Behind the beam of a laser cutter's gantry runs an open tray full of cables, hoses and the laser's fiber. Its right half needs a cover against sparks and dust that comes off for service.

Measure from the tray's right end, its underside and the outer face of its front wall. Both walls are 52 high, and the rear wall's outer face is at 126. The rear wall has M5 threads at 138, 558 and 998 from the right end, 35 up. The tray is open at that end, and the cables rise into it nearby and need 45 of height above the underside. An energy chain's end bracket reaches to 1112 from the right end. The carriage's housing sweeps over the tray 106 above the underside.

Everything here rides with the gantry at up to 0.8 g. We build 200 a year.

The lid must stay under the carriage, which passes at 106 mm. I put its top at 85 mm: 21 below the carriage, with its inner face at 83 for cables that need 45.

It is 2 mm DC01, laser-cut, folded and welded at two corners. A front lip of 33 mm stands on the tray's front wall and carries the lid there without screws. The rear side hangs down 63 mm and laps the tray's rear wall from outside, so sparks find no upward gap. Three M5 screws through this lap hold the lid against the gantry's jerks, and can be reached from behind.

A third flange covers the open right end, down to 1 mm above the tray's underside. A flange that stays 5 mm inside the lid's sides all the way down leaves slots of 3 mm beside the front wall and 1 mm beside the rear wall, where sparks and dust get in. Below its bend I therefore made it as wide as the lid, 128 mm, so that it covers the ends of both walls. The front lip and the rear side run up to 0.5 mm from it. Above the tray's walls these two seams are welded shut and ground flush, and the weld also fills the 5 mm notch that the bends need at each top corner. The model leaves the welds out. At the other end the lid stops at 1,088 mm, 24 short of the chain's bracket, which can thus be unscrewed with the lid in place.

The model, in OpenSCAD:

```openscad
// Tray lid. It stands on the tray's front wall and laps its rear wall.
//
// The origin lies 1118 left of the tray's right end and 63 behind the outer face of its front wall, level with its underside; x runs to the right, y to the rear, z up.

$fn = 96;
eps = 0.01;

CLEAR_5 = 5.5;  // clearance hole for M5

SHEET = 2;
RELIEF = 2 * SHEET + 1;  // a flange starts this far from a folded corner
SEAM = 0.5;  // gap between two sides that are welded together
BED_TOP = 812;
COVER_X = [985, 1120];
COVER_Z = [BED_TOP, 980, 1180, 1282];
TRAY_Y = [934, 1060];
TRAY_H = 52;
TRAY_LID_X = 30;
TRAY_LID_Z = 1265;
TRAY_MID = (TRAY_Y[0] + TRAY_Y[1]) / 2;
TRAY_AT = [0, TRAY_MID, COVER_Z[2]];
TRAY_LID_SCREWS = [for (x = [120, 560, 980]) [x, TRAY_Y[1] + SHEET, COVER_Z[2] + 35]];

front = TRAY_Y[0];
back = TRAY_Y[1] + SHEET;
end = COVER_X[1];
front_foot = TRAY_AT[2] + TRAY_H;
back_foot = TRAY_AT[2] + 22;
low = TRAY_AT[2] + 1;
brow = TRAY_LID_Z - RELIEF;

// The inside radius of a bend is one thickness.
inside = SHEET;
outside = inside + SHEET;
bend_z = TRAY_LID_Z - outside;

function arc(centre, r, from, to, steps = $fn / 4) =
    [for (i = [0:steps]) let (a = from + (to - from) * i / steps) centre + r * [cos(a), sin(a)]];

// Extrudes a profile of y and z over the span along x.
module stretch_x(span)
    translate([span[0], 0, 0])
        rotate([90, 0, 90])
            linear_extrude(span[1] - span[0])
                children();

// Extrudes a profile of x and z over the span along y.
module stretch_y(span)
    translate([0, span[1], 0])
        rotate([90, 0, 0])
            linear_extrude(span[1] - span[0])
                children();

// Front wall, top and rear wall
module cover_profile()
    polygon(concat(
        [[front, front_foot]],
        arc([front + outside, bend_z], outside, 180, 90),
        arc([back - outside, bend_z], outside, 90, 0),
        [[back, back_foot], [back - SHEET, back_foot]],
        arc([back - outside, bend_z], inside, 0, 90),
        arc([front + outside, bend_z], inside, 90, 180),
        [[front + SHEET, front_foot]]
    ));

// Top and end flange
module end_profile()
    polygon(concat(
        [[end - 20, TRAY_LID_Z]],
        arc([end - outside, bend_z], outside, 90, 0),
        [[end, low], [end - SHEET, low]],
        arc([end - outside, bend_z], inside, 0, 90),
        [[end - 20, TRAY_LID_Z - SHEET]]
    ));

module lid()
    difference() {
        union() {
            stretch_x([TRAY_LID_X, end - RELIEF]) cover_profile();
            stretch_y([front + RELIEF, back - RELIEF]) end_profile();

            // Below the bends the end flange covers the ends of both walls, and the lip and the rear side run up to it. The welds that close the corners are not drawn
            translate([end - SHEET, front, low])
                cube([SHEET, back - front, brow - low]);
            for (wall = [[front, front_foot], [back - SHEET, back_foot]])
                translate([end - RELIEF - SHEET, wall[0], wall[1]])
                    cube([RELIEF - SEAM, SHEET, brow - wall[1]]);
        }
        for (p = TRAY_LID_SCREWS)
            translate(p + [0, eps, 0])
                rotate([90, 0, 0])
                    cylinder(d = CLEAR_5, h = SHEET + 2 * eps);
    }

translate(-TRAY_AT) lid();
```
